- Closes the top of a drive box and carries the host's connector.
- Datum: middle of the front edge, on the underside; x to the right, y to the back.
- End plates: outer faces at x = ±75 mm, M3 threads at x = ±71.8; on the left at y = 50 and 58, on the right at y = 20 and 58.
- Connector: 62.4 x 8.4 mm, centred on x = 36, y = 5.2, held by M3 screws 55.2 mm apart. The host's plug is pushed in from above by hand.
- A carriage plate moves along x, from y = 64 backwards.
- A moving head passes 4.3 mm above the underside.
- Six M1.6 screws below must be reached with a key, sheet in place: x = -60.5, -54, -41.6, -35.1, 53.6 and 60.1, y = 47.3. Allow 4 mm of shift in x and 2 mm in y.
- Clean, dry air. 100 a year.

The sheet is a flat cover with one real duty, the connector. I cut it by laser from 304 stainless, which needs no paint in clean air, then polish and passivate it.

It is 150 mm long and 63 mm deep, which leaves 1 mm to the moving carriage plate. A thickness of 1 mm gives clinch nuts a seat; two 4.4 mm holes take them, so nobody has to hold a nut inside the box. They must be hardened nuts made for stainless sheet, as common ones are too soft to bite into 304. The four end screws get 3.4 mm holes.

Two windows open the way to the adjusting screws: 37 x 17 mm on the left for four of them, 19 x 17 mm on the right for two. Both cover the full shift, and their corners are rounded to 4.5 mm.

The front edge is free between the end plates, so it gives a little when the plug goes in. A fold would stiffen it, but I keep the part flat and will try it with the real plug.

CAD program (FreeCAD, mm):

```python
"""Top sheet."""

import FreeCAD as App
import Part
from FreeCAD import Vector

BOX_L = 150
TOP_T = 1
TOP_D = 63
END_T = 6.35
END_X = (BOX_L - END_T) / 2
TOP_SCREW_Y = {-1: (50, 58), 1: (20, 58)}
SERVICE_X, SERVICE_Y = ((-66, -29), (47, 66)), (39, 56)  # windows for the key, over the six M1.6 screws
POCKET_R = 4.5
HEADER_X = 36
HEADER_Y = 5.2
HEADER_SCREW_X = 27.6
CLINCH_D = 4.4
SIDES = (-1, 1)
CLEAR = {1.6: 2, 2: 2.4, 2.5: 2.9, 3: 3.4, 4: 4.5}


def hole_shapes(table):
    return [Part.makeCylinder(d / 2, TOP_T + 2, Vector(x, y, -1)) for d, at in table.values() for x, y in at]


TOP_SHEET_HOLES = dict(
    screws=(CLEAR[3], [(s * END_X, y) for s in SIDES for y in TOP_SCREW_Y[s]]),
    nuts=(CLINCH_D, [(HEADER_X + s * HEADER_SCREW_X, HEADER_Y) for s in SIDES]))


def pockets(spans, heights):
    """A row of rounded rectangles, each from left to right, all between two heights."""
    row = []
    for left, right in spans:
        block = Part.makeBox(right - left, heights[1] - heights[0], TOP_T + 2, Vector(left, heights[0], -1))
        corners = [e for e in block.Edges if e.BoundBox.ZLength > TOP_T]
        row.append(block.makeFillet(POCKET_R, corners))
    return row


sheet = Part.makeBox(BOX_L, TOP_D, TOP_T, Vector(-BOX_L / 2, 0, 0))
for tool in pockets(SERVICE_X, SERVICE_Y) + hole_shapes(TOP_SHEET_HOLES):
    sheet = sheet.cut(tool)

result = sheet
Part.show(result)
```
